A lift arm is a flat tube whose ends are closed by hollow plastic caps. Each cap needs a removable lid on its outer side, for access to the pins inside.

Datum: the arm's pivot axis; x toward the tube, z outward from the arm's inner face.

- The cap is 82 mm wide with a half-round end of 41 mm radius about the pivot. Its wall leans inward by 0.27 mm up to the rim, which lies at z = 22.5, and it has a screw post at x = -28.
- The tube begins at x = 46. It is 82 x 25 mm with 1.2 mm walls, its outer face at z = 25, with countersunk holes for 3 mm screws at x = 54, y = ±22.
- The pivot screw, on the axis, has a 5 mm hexagon socket and should be tightened with the lid on.
- On some arms a 5 mm cable leaves near x = 20.
- Inside, a levelling link turns on a pin on each side of the pivot. The links pass under the tube's holes at y = ±22, with their outer faces at z = 16.1. The heads of the pins' screws and of the pivot screw reach z = 22.
- Knocks, wiping; no working load.
- 800 a year.

Eight hundred identical lids a year justify a simple mould, and ABS takes knocks and disinfectant. The lid is a flat plate 2.5 mm thick, so it fills the space from the rim to the tube's outer face and lies flush. Its outline is 0.2 mm inside the cap's at the floor, which leaves its edge 0.07 mm outside the tapered rim, too little to catch a cloth. At x = 46 it butts against the tube.

A tongue 58 mm wide reaches 14 mm into the tube, 0.1 mm under its wall. Two bosses below it take thread-forming screws through the tube's holes, so the lid also ties cap and tube together. The bosses end at z = 17, 0.9 mm clear of the links, so these two screws must be no longer than 8 mm: a 10 mm screw would dig into a link. The plate clears the screw heads by 0.5 mm. A third screw, countersunk, holds the round end to the cap's post.

A 7 mm hole over the pivot lets a 5 mm key through. A slot 22 x 8 mm at x = 20 passes the cable at a slant. Every lid has the slot, so one mould serves all four places.

The bosses taper slightly, and the mould opens straight along z without slides.

CAD program (OpenSCAD, mm):

```openscad
// Arm cap lid.

$fn = 96;

eps = 0.01;

MOULD_WALL = 2.5;
FORMING_HEAD = 5.5;
FORMING_PILOT = 2.4;
ARM_H = 82;
ARM_T = 25;
ARM_WALL = 1.2;
CAP_L = 46;
CAP_SCREW_X = CAP_L + 8;
CAP_SCREW_Y = 22;
LID_SCREW_X = -28;
LID_SLOT_X = 20;
CAP_RIM = ARM_T - MOULD_WALL;
CAP_TONGUE = CAP_L + 14;

// Holes of diameter d, countersunk to sink.
module drill(places, d, depth, sink = 0) {
    for (p = places)
        translate(p) {
            translate([0, 0, -depth])
                cylinder(d = d, h = depth + eps);
            if (sink > 0) {
                sink_depth = (sink - d) / 2;
                translate([0, 0, -sink_depth])
                    cylinder(d1 = d, d2 = sink, h = sink_depth);
                translate([0, 0, -eps / 100])
                    cylinder(d = sink, h = eps);
            }
        }
}

module bosses(points, root, tip, r_root, r_tip) {
    for (p = points)
        translate(p)
            rotate_extrude()
                polygon([[0, tip], [r_tip, tip], [r_root, root],
                         [r_root, root + eps], [0, root + eps]]);
}

module cap_outline(inset = 0, end = CAP_L) {
    r = ARM_H / 2 - inset;
    circle(r, $fn = 256);
    translate([0, -r])
        square([end, 2 * r]);
}

module slot(length, width) {
    hull()
        for (side = [-1, 1])
            translate([side * (length - width) / 2, 0])
                circle(d = width);
}

LID_SCREW = [[LID_SCREW_X, 0, ARM_T]];

module arm_cap_lid() {
    tongue = ARM_T - ARM_WALL - 0.1 - MOULD_WALL;
    screws = [for (y = [-1, 1]) [CAP_SCREW_X, y * CAP_SCREW_Y, 0]];
    tongue_w = 2 * CAP_SCREW_Y + 14;

    difference() {
        union() {
            translate([0, 0, CAP_RIM])
                linear_extrude(MOULD_WALL)
                    cap_outline(0.2);
            translate([CAP_TONGUE - 16, -tongue_w / 2, tongue])
                cube([16, tongue_w, MOULD_WALL]);
            bosses(screws, tongue, ARM_T - 8, 3.3, 3.2);
        }
        translate([0, 0, CAP_RIM - eps])
            linear_extrude(MOULD_WALL + 2 * eps) {
                circle(3.5);
                translate([LID_SLOT_X, 0])
                    slot(22, 8);  // way for the control cable
            }
        drill(LID_SCREW, 3.2, MOULD_WALL + eps, FORMING_HEAD);
        drill([for (p = screws) [p.x, p.y, ARM_T]], FORMING_PILOT, 9);
    }
}

arm_cap_lid();
```
